- Back half and skeleton of a motorised prosthetic hand.
- Datum: wrist centre. Z runs to the knuckles, X out of the palm, Y to the thumb; mm.
- Knuckle axes along Y at X 7.1: three at Z 97 (Y 28.5, 9.5, −9.5), one at Z 91 (Y −28.5). Bushes are 5.5 across, 4 long.
- Each finger's worm runs along Z, 9.65 behind its knuckle. Its motor, 10 × 12 × 32, starts 12.5 below the knuckle. A 5 mm screwed pin carries the worm's free end.
- Thumb pivot along Z at X 10.6, Y 20, with a like motor lying across the palm at Z 30.
- Wrist bolt: 1/2-20 stud, head 19 across flats and 6 high, tilted 8°. Round it, a ring on a 35 mm spigot; 14.5 behind its axis, a 3 mm stop pin.
- Each finger's link turns on a 2 mm pin along Y, 3.6 behind and 7.7 beyond the knuckle axis.
- The circuit board lies at X 5 on two screwed posts and two rests. The front palm has four snaps, and a screw from the back at Y −9, Z 19.5.
- Worst loads, briefly: 226 N along Z, 20 in front of the knuckles, shared by four fingers; or 167 N on any one finger.
- Palm width: under 90.
- 20 a year.

Motor cradles, bearing cheeks, ribs and a hand-shaped back in one piece suit powder-printed PA12: no mould, and little mass.

The hung load bends the frame backward: 226 N × 37 mm = 8.4 N m about the floor near the wrist. So the floor is 10 mm thick at Z 35, and 3.4 mm ribs run up between the motors. Elsewhere the shell is 1.7 mm. With a 7 mm floor, and the back 3 mm flatter between Z 35 and Z 80, I estimate 40 MPa, but 50 with 167 N on the index finger, and this nylon breaks at 48. So the back stands those 3 mm further out. That about halves the stress in the floor and takes a quarter off it at the ribs' tops: 40 × 0.75 = 30 MPa, and 50 × 0.75 = 38 on the index finger. These are estimates, so both loads have to be tested.

Printed holes are too rough for gears. One jig reams the bush seats and taps the M5 pin threads, which sets the 9.65 mm centre distance. The seats are printed at 5 mm, as at their finished 5.5 mm the reamer would have nothing to cut. The two blind ones take a bottoming reamer.

The motors drop in from the palm side and snap into cradles; a wall in front of each takes its worm's thrust. The wrist bolt slides in from the same side and is held by its flats. The housing over each worm also stops the opened finger.

The model, in CadQuery:

```python
"""Palm frame."""

import math
import cadquery as cq

PALM_SET_BACK = 8
WEB_TOP = -4
FRICTION_WASHER = (33, 39.6, 1)
PLATE_T = 1.5
STOP_R = 14.5
STOP_PIN = (3, 6)
PLATE_UNDER = WEB_TOP + FRICTION_WASHER[2]
PLATE_TOP = PLATE_UNDER + PLATE_T
STUD_HOLE = 13
BOLT_AF = 19
BOLT_HEAD = 6
PALM_BASE = 5
SPIGOT_D = 35
AD = 8.55
ANCHOR_ANGLE = 25
FORK = 3.1
LUG_OUT = 5
LINK_SLOT = 0.95
LINK_PIN = 2
WORM_R = 4.1
CENTRES = 9.65
WORM_TAIL = -6.5
THRUST_BEARING = (3, 8, 3.5)
THRUST_WALL, NOSE_WALL, NOSE, NOSE_FACE = WORM_TAIL - THRUST_BEARING[2], 3.4, 8, -6
SUPPORT_THREAD = 5
SUPPORT_PITCH = 0.8
SUPPORT_CORE = SUPPORT_THREAD - SUPPORT_PITCH  # the nylon is printed with this hole, and tapped
WHEEL_R = 6.5
MOTOR_FACE = 12.5
MOTOR_W = 12
MOTOR_H = 10
GEARBOX_L = 9
ENCODER_Z = -26
ENCODER_TAB = 6
BUSH_D = 5.5
BUSH_CORE = BUSH_D - 0.5  # the nylon is printed with this hole, and reamed
BUSH_FLANGE_D = 9.5
GLUE_GAP = 0.1
PALM_ROWS = [(0, -21.7, 21.7, -21.5, 21.5, 2, 2), (8, -20.2, 22.6, -22.5, 23, 2.1, 2.1), (16, -16.8, 23.2, -26.5, 29, 2.5, 2.4),
             (25, -15.6, 23.5, -32, 35, 3.2, 2.8), (35, -14.8, 23.2, -36, 38, 4.6, 3.2), (46, -13.7, 22.6, -37.7, 38.2, 7, 3.6),
             (58, -13.4, 21.8, -38, 38.2, 8, 3.8), (70, -13.3, 20.2, -38, 38.2, 8, 3.8), (80, -13.2, 17.4, -38, 38.2, 8, 3.8),
             (92, -11.4, 12.5, -38, 38.2, 6, 3.8), (106, -9.6, 9, -38, 38.2, 5, 3.8)]  # the back stands full up to Z 80, to give floor and ribs their depth
PALM_WIDEST = 3
FRAME_WALL = 1.7
SEAM_X, SEAM_SLOPE = -1.6, 0.05
KNUCKLE_X, KNUCKLE_Z, LITTLE_BACK, FINGER_PITCH = 7.1, 97, 6, 19
FINGERS = {"index": (1.5 * FINGER_PITCH, KNUCKLE_Z), "middle": (0.5 * FINGER_PITCH, KNUCKLE_Z),
           "ring": (-0.5 * FINGER_PITCH, KNUCKLE_Z), "little": (-1.5 * FINGER_PITCH, KNUCKLE_Z - LITTLE_BACK)}
OUTER_SIDE = {"index": 1, "little": -1}
CHEEK_R, CHEEK_IN, CHEEK_SEAT, CHEEK_OUT, BLIND_SEAT = 9, 5.85, 9.5, 10.1, 9.3
HOOKS = [(0, KNUCKLE_Z - MOTOR_FACE, -1), (FINGER_PITCH, KNUCKLE_Z - MOTOR_FACE, -1), (-16, 15.5, 1), (14, 15.5, 1)]
HOOK_X = 0.6
FLOOR_X, RIB_X, RIB_HALF, RIB_FOOT_HALF = -4.6, 4.2, 1.7, 3.3
FLOOR = [(-24, 26, [(FLOOR_X, 0), (FLOOR_X, 42), (-12.3, 56)]), (-40, 40, [(FLOOR_X, 0), (FLOOR_X, 35), (-12.7, 44)]), (14, 24.2, [(FLOOR_X, 35), (-2.6, 38), (-2.6, 51.5)]),
         *((*sides, [(2.4, 7), (2.4, 14), (-3, 15), (FLOOR_X, 22)]) for sides in ((-17, -12.2), (9.9, 16.5)))]
KEELS = {-FINGER_PITCH: [(FLOOR_X, 36.6), (1.4, 48), (1.4, 59), (RIB_X, 68), (RIB_X, 75), (2, 78), (2, 80)],
         0: [(FLOOR_X, 42.5), (RIB_X, 53), (RIB_X, 73), (-2.6, 80)], FINGER_PITCH: [(RIB_X, 50), (RIB_X, 73), (-2.6, 80)]}
KEEL_FEET = [[(FLOOR_X, 41), (-2.6, 45), (-2.6, 52), (-12.2, 59.5)], [(0.8, 76.2), (-2.6, 80), (-2.6, 86)]]  # on each side of the motors' sprung cradles
SIDE_RIBS = [(31.8, 40, [(FLOOR_X, 32.5), (-1.4, 36), (-1, 51), (-5, 52)]), (34.7, 40, [(2, 76.2), (2, 86)]),
             (-40, -32.8, [(-1.6, 22), (-1.2, 45), (-5, 46)]), (-40, -34.7, [(1.7, 70.2), (1.7, 80)]), (-22.3, -15.7, [(2, 76.2), (2, 86)])]
BACK_SCREW, BACK_SCREW_L = (-15.2, -9, 19.5), 16
BOARD_X = 5
BOARD_HOLES, BOARD_RESTS = [(-FINGER_PITCH, 73.5), (FINGER_PITCH, 58)], [(0, 64), (-FINGER_PITCH, 57)]
PIVOT_X, PIVOT_Y, PIVOT_WHEEL_Z = 10.6, 20, 30
PIVOT_SEATS, PIVOT_BLOCK, PIVOT_BLOCK_R = (25.55, 47.85), 4, 4.4
OPPOSITION_RANGE = (-10, 80)
MOUNT_HALF = 5


def sin(a):
    return math.sin(math.radians(a))


def cos(a):
    return math.cos(math.radians(a))


def step(start, length, angle):
    """The side point that lies length from start, at an angle from Z toward X."""
    return start[0] + length * sin(angle), start[1] + length * cos(angle)


def point(frame, x=0, y=0, z=0):
    return (frame * cq.Location((x, y, z))).toTuple()[0]


WRIST_IN_PALM = cq.Location((0, 0, 0), (0, 1, 0), PALM_SET_BACK)
KNUCKLES = {name: cq.Location((KNUCKLE_X, y, z)) for name, (y, z) in FINGERS.items()}
PIVOT_DRIVE = cq.Location((PIVOT_X, PIVOT_Y, PIVOT_WHEEL_Z), (1, 0, 0), -90)
PALM_DRIVES = [*KNUCKLES.values(), PIVOT_DRIVE]
ANCHOR = step((0, 0), AD, -ANCHOR_ANGLE)


def placed(body, *places):
    """A copy of the body at each place."""
    return cq.Workplane().newObject([body.val().moved(place) for place in places])


def block(xs, ys, zs):
    size = [abs(b - a) for a, b in (xs, ys, zs)]
    return cq.Workplane(origin=(min(xs), min(ys), min(zs))).box(*size, centered=False)


def rod(d, start, end):
    start = cq.Vector(*start)
    along = cq.Vector(*end) - start
    return cq.Workplane(obj=cq.Solid.makeCylinder(d / 2, along.Length, start, along))


def cross_rod(d, at, y0, y1):
    return rod(d, (at[0], y0, at[1]), (at[0], y1, at[1]))


def side_face(profile, y=0):
    """A side profile; a third number rounds that corner."""
    face = cq.Face.makeFromWires(cq.Wire.makePolygon([cq.Vector(p[0], y, p[1]) for p in profile], close=True))
    for x, z, r in (p for p in profile if len(p) == 3):
        corner = min(face.Vertices(), key=lambda v: (v.Center() - cq.Vector(x, y, z)).Length)
        face = face.fillet2D(r, [corner])
    return face


def slab(profile, y0, y1):
    return cq.Workplane(obj=cq.Solid.extrudeLinear(side_face(profile, y0), cq.Vector(0, y1 - y0, 0)))


def turned(profile):
    return cq.Workplane(obj=cq.Solid.revolve(side_face(profile), 360, cq.Vector(0, 0, 0), cq.Vector(0, 0, 1)))


def hexagon(across_flats, z0, z1):
    return cq.Workplane(origin=(0, 0, z0)).polygon(6, across_flats / cos(30)).extrude(z1 - z0)


def running(lengths):
    """The distance run at the start of each length, and at the end of the last."""
    run = [0]
    for length in lengths:
        run.append(run[-1] + length)
    return run


def length_at(run, s):
    """The number of the length that holds the distance s."""
    return sum(r <= s for r in run) - 1


def section(back, front, y0, y1, fullness, widest, count):
    """A smooth outline between two side points; fullness 2 is an ellipse and 8 nearly square."""
    back, front = (cq.Vector(x, (y0 + y1) / 2, z) for x, z in (back, front))
    middle, fine = back + (front - back) * widest, []
    for a in range(0, 361):
        end, power = (back, fullness[0]) if cos(a) > 0 else (front, fullness[1])
        across = math.copysign(abs(sin(a)) ** (2 / power), sin(a)) * (y1 - y0) / 2
        fine.append(middle + (end - middle) * abs(cos(a)) ** (2 / power) + cq.Vector(0, across, 0))
    run, points = running((b - a).Length for a, b in zip(fine, fine[1:])), []
    for k in range(count):
        s = run[-1] * (k + 0.5) / count
        i = length_at(run, s)
        points.append(fine[i] + (fine[i + 1] - fine[i]) * ((s - run[i]) / (run[i + 1] - run[i])))
    return cq.Wire.assembleEdges([cq.Edge.makeSpline(points, periodic=True, parameters=list(range(count + 1)))])


def flowing(rows, count):
    """Rows at even steps, on curves that pass through the given ones without overshooting them."""
    steps = [math.dist(a[:5], b[:5]) for a, b in zip(rows, rows[1:])]
    rates = [[(v - u) / h for u, v in zip(a, b)] for a, b, h in zip(rows, rows[1:], steps)]
    slopes = [rates[0], *([2 * p * q / (p + q) if p * q > 0 else 0 for p, q in zip(a, b)] for a, b in zip(rates, rates[1:])), rates[-1]]
    run, even = running(steps), []
    for i in range(count):
        s = run[-1] * i / (count - 1)
        k = min(length_at(run, s), len(steps) - 1)
        t, h = (s - run[k]) / steps[k], steps[k]
        even.append([(1 + 2 * t) * (1 - t) ** 2 * a + t * (1 - t) ** 2 * h * p + t * t * (3 - 2 * t) * b + t * t * (t - 1) * h * q
                     for a, b, p, q in zip(rows[k], rows[k + 1], slopes[k], slopes[k + 1])])
    return even


def palm_form(inset):
    rows, sections = flowing(PALM_ROWS, 16), []
    for k, (z, back, front, y0, y1, *fullness) in enumerate(rows):
        a, b = rows[max(k - 1, 0)], rows[min(k + 1, len(rows) - 1)]
        walls = [inset * math.hypot(1, (b[i] - a[i]) / (b[0] - a[0]) * (z > 10)) for i in (1, 2, 3, 4)]
        back, front = back + walls[0], front - walls[1]
        sections.append(section((back, z), (front, z), y0 + walls[2], y1 - walls[3], fullness, (PALM_WIDEST - back) / (front - back), 40))
    return cq.Workplane(obj=cq.Solid.makeLoft(sections))


def seam(z):
    return SEAM_X + SEAM_SLOPE * z, z


def palm_length(start, short, step_y):
    """The stretch from start above the wrist's centre, along its tilted axis, to short of the stepped row of knuckles."""
    return (
        block((-40, 40), (-50, 50), (-5, KNUCKLE_Z - short))
        .cut(block((-40, 40), (-50, step_y), (KNUCKLE_Z - LITTLE_BACK - short, 120)))
        .cut(placed(block((-60, 60), (-60, 60), (start, -30)), WRIST_IN_PALM))
    )


def frame_ribs():
    """Motor cradles, thumb bearings, board posts, snap ledges and bars for cable ties"""
    can = -MOTOR_FACE - GEARBOX_L - 0.1
    cradle = (
        block((-30, -CENTRES + 2.4), (-7.3, 7.3), (can, can - 7))
        .cut(rod(MOTOR_W + 0.1, (-CENTRES, 0, can), (-CENTRES, 0, can - 7)))
        .union(block((-30, -CENTRES - MOTOR_H / 2), (-4, 4), (-MOTOR_FACE, can - 7)))
    )
    thrust = slab([(-30, THRUST_WALL), (MOTOR_H / 2 - CENTRES, THRUST_WALL), (MOTOR_H / 2 - CENTRES, -MOTOR_FACE), (2.4 - CENTRES, can), (-30, can)], -7.3, 7.3)
    nose = block((-30, NOSE_FACE), (-4.6, 4.6), (NOSE_WALL, NOSE))
    ribs = (
        cq.Workplane()
        .union(placed(cradle, *PALM_DRIVES))
        .union(placed(thrust, PIVOT_DRIVE))
        .union(placed(nose, PIVOT_DRIVE))
    )

    mount = cq.Location((PIVOT_X, PIVOT_Y, 0), (0, 0, 1), OPPOSITION_RANGE[1])  # the thumb's mount lands on this post, its stop and home
    (x0, y0, _), (x1, y1, _) = (point(mount, x, MOUNT_HALF) for x in (11.5, 15))
    ribs = ribs.union(
        cq.Workplane(origin=(0, 0, 45.5))
        .polyline([(-30, y0), (x0, y0), (x1, y1), (-30, y1)])
        .close()
        .extrude(4.5)
    )
    for z0, z1 in ((PIVOT_SEATS[0] - PIVOT_BLOCK, PIVOT_SEATS[0]), (PIVOT_SEATS[1], PIVOT_SEATS[1] + PIVOT_BLOCK)):
        ribs = (
            ribs.union(block((-30, PIVOT_X), (PIVOT_Y - PIVOT_BLOCK_R, PIVOT_Y + PIVOT_BLOCK_R), (z0, z1)))
            .union(rod(2 * PIVOT_BLOCK_R, (PIVOT_X, PIVOT_Y, z0), (PIVOT_X, PIVOT_Y, z1)))
        )

    keels = [(y - half, y + half, top) for y, line in KEELS.items() for half, tops in ((RIB_HALF, [line]), (RIB_FOOT_HALF, KEEL_FEET)) for top in tops]
    for y0, y1, top in FLOOR + keels + SIDE_RIBS:
        ribs = ribs.union(slab([(-30, top[0][1]), *top, (-30, top[-1][1])], y0, y1))

    for y, z in BOARD_HOLES:
        ribs = ribs.union(rod(5, (-30, y, z), (BOARD_X, y, z)))
    ribs = (
        ribs.union(block((0, 16), (7.6, 9.8), (23.6, 25.5)))
        .union(slab([(0.2, 16.5), (2, 16.5), (4.6, 23.2), (2.4, 23.2)], -3.6, -1.7))
    )
    for y, z in BOARD_RESTS:
        ribs = ribs.union(rod(3, (-30, y, z), (BOARD_X, y, z)))
    for y, z, s in HOOKS:
        hook = [(-30, z - 2.5 * s), (-30, z), (HOOK_X - 0.6, z), (HOOK_X, z + 0.8 * s), (HOOK_X + 1.2, z + 0.8 * s), (HOOK_X + 1.8, z), (HOOK_X + 1.8, z - 2.5 * s)]
        ribs = ribs.union(slab(hook, y - 2.5, y + 2.5))
    return ribs


def frame_pockets():
    """Worm troughs, finger gaps, motor seats and most holes; those for the link pins and the fingers' M5 pins are cut last."""
    trough = WORM_R + 0.4
    pockets = cq.Workplane()
    for name, knuckle in KNUCKLES.items():
        pocket = (
            block((-CENTRES - ENCODER_TAB - 0.1, 0), (-5, 5), (ENCODER_Z - MOTOR_FACE + 0.3, ENCODER_Z - MOTOR_FACE - 1.3))
            .union(block((NOSE_FACE, 12), (-CHEEK_IN, CHEEK_IN), (THRUST_WALL, 12)))
            .union(rod(2 * trough, (-CENTRES, 0, THRUST_WALL), (-CENTRES, 0, NOSE_WALL)))
            .union(block((-CENTRES, 0), (-trough, trough), (THRUST_WALL, NOSE_WALL)))
        )
        for s in (-1, 1):
            if OUTER_SIDE.get(name) == s:  # recess for an outer bush's flange
                pocket = pocket.union(cross_rod(BUSH_FLANGE_D + 0.4, (0, 0), s * CHEEK_SEAT, s * 12))
            seat = BLIND_SEAT if (name, s) in (("little", 1), ("ring", -1)) else CHEEK_SEAT
            pocket = (
                pocket.union(cross_rod(BUSH_CORE, (0, 0), 0, s * seat))
                .union(cross_rod(LINK_PIN + 0.5, ANCHOR, 0, s * (12 if (name, s) != ("little", 1) else 3)))
            )
        pockets = pockets.union(placed(pocket, knuckle))

    motor = block((-CENTRES - MOTOR_H / 2, 0), (-MOTOR_W / 2 - 0.1, MOTOR_W / 2 + 0.1), (-MOTOR_FACE, -MOTOR_FACE - GEARBOX_L - 0.1))
    for d, z in ((3.4, WORM_TAIL), (4.3, 1 - MOTOR_FACE)):  # the wall round the motor's shaft carries the thrust bearing
        motor = (
            motor.union(rod(d, (-CENTRES, 0, z), (-CENTRES, 0, -MOTOR_FACE - 0.1)))
            .union(block((-CENTRES, 0), (-d / 2, d / 2), (z, -MOTOR_FACE - 0.1)))
        )
    support = (
        rod(SUPPORT_CORE, (-CENTRES, 0, 0), (-CENTRES, 0, NOSE + 0.1))
        .union(rod(SUPPORT_THREAD + 0.4, (-CENTRES, 0, NOSE + 0.1), (-CENTRES, 0, 25)))
    )
    pockets = (
        pockets.union(placed(motor, *PALM_DRIVES))
        .union(placed(support, PIVOT_DRIVE))
        .union(rod(BUSH_CORE, (PIVOT_X, PIVOT_Y, PIVOT_SEATS[0] - PIVOT_BLOCK - 1), (PIVOT_X, PIVOT_Y, PIVOT_SEATS[1] + PIVOT_BLOCK + 1)))
    )
    for y, z in BOARD_HOLES:
        pockets = pockets.union(rod(1.7, (BOARD_X, y, z), (BOARD_X - 6.5, y, z)))
    screw = turned([(0, 3), (2.4, 3), (2.4, 0), (1.25, 0), (1.25, -BACK_SCREW_L), (0, -BACK_SCREW_L)])
    pockets = pockets.union(placed(screw, cq.Location(BACK_SCREW, (0, 1, 0), -90)))

    # the wrist bolt slides in from the front and is held by its flats
    wrist = (
        rod(STUD_HOLE, (0, 0, -5), (0, 0, PALM_BASE))
        .union(block((0, 25), (-STUD_HOLE / 2, STUD_HOLE / 2), (-5, PALM_BASE)))
        .union(hexagon(BOLT_AF + 0.3, PALM_BASE, PALM_BASE + BOLT_HEAD + 0.5))
        .union(block((0, 25), (-BOLT_AF / 2 - 0.15, BOLT_AF / 2 + 0.15), (PALM_BASE, PALM_BASE + BOLT_HEAD + 0.5)))
        .union(rod(STOP_PIN[0] + GLUE_GAP, (-STOP_R, 0, -5), (-STOP_R, 0, PLATE_UNDER + 0.2 + STOP_PIN[1])))
    )
    return pockets.union(placed(wrist, WRIST_IN_PALM))


ribs, pockets = frame_ribs(), frame_pockets()
stretch, whole = palm_length(PALM_BASE + 2, MOTOR_FACE, -FINGER_PITCH), palm_length(PALM_BASE, -NOSE, -FINGER_PITCH)
room = stretch.cut(ribs).intersect(palm_form(FRAME_WALL))

frame = slab([(-40, -5), seam(-5), seam(110), (-40, 110)], -50, 50).union(ribs).intersect(whole)
for z, y0, y1 in ((KNUCKLE_Z, -FINGER_PITCH, 50), (KNUCKLE_Z - LITTLE_BACK, -50, -FINGER_PITCH)):  # rounded nose
    nose = slab([(4.4, 7.6), (-5.4, 1.5, 7), (-12, -14), (-12, 12), (4.4, 12)], y0, y1)
    frame = frame.cut(nose.translate((KNUCKLE_X - CENTRES, 0, z)))
frame = frame.intersect(palm_form(0)).cut(room)

spigot = turned([(0, PLATE_TOP), (SPIGOT_D / 2 - 0.5, PLATE_TOP), (SPIGOT_D / 2, PLATE_TOP + 0.5), (SPIGOT_D / 2, PALM_BASE + 4), (0, PALM_BASE + 4)])
fittings = (
    cq.Workplane()
    .union(placed(spigot, WRIST_IN_PALM))
    .union(rod(5.6, BACK_SCREW, (BACK_SCREW[0] + 1.5, *BACK_SCREW[1:])))
)
for name, (y, z) in FINGERS.items():
    worm = (KNUCKLE_X - CENTRES, y, z)
    housing = turned([(0, -8), (6, -8), (6, NOSE, 2.8), (0, NOSE)])  # the worm's housing stands out as a knuckle
    heel = slab([(-3, 2), (4, 2), (4, NOSE), (0, NOSE, 1)], -CHEEK_IN, CHEEK_IN)  # the bone's heel lands here, the finger's stop and home
    fittings = fittings.union(housing.translate(worm)).union(heel.translate(worm))
    for s in (-1, 1):
        cheek = CHEEK_OUT if OUTER_SIDE.get(name) == s else CHEEK_SEAT
        fittings = fittings.union(cross_rod(2 * CHEEK_R, (KNUCKLE_X, z), y + s * LUG_OUT, y + s * cheek))
frame = frame.union(fittings).cut(pockets)

for s in (-1, 1):  # ears for the link's anchor pin
    ear = slab([(-7, NOSE_WALL), (-0.6, NOSE_WALL), (-0.6, 11, 2.6), (-7, 11, 2.8)], s * LINK_SLOT, s * (FORK - 0.25))
    frame = frame.union(placed(ear, *KNUCKLES.values()))

openings = (
    cross_rod(LINK_PIN, ANCHOR, -FORK, FORK)
    .union(cross_rod(2 * WHEEL_R + 0.5, (0, 0), -FORK, FORK))
    .union(rod(SUPPORT_CORE, (-CENTRES, 0, 0), (-CENTRES, 0, 12)))
    .union(slab([(-5, 6), (-5, 9), (-7.4, 9)], -LINK_SLOT, LINK_SLOT))
)
result = frame.cut(placed(openings, *KNUCKLES.values()))
```
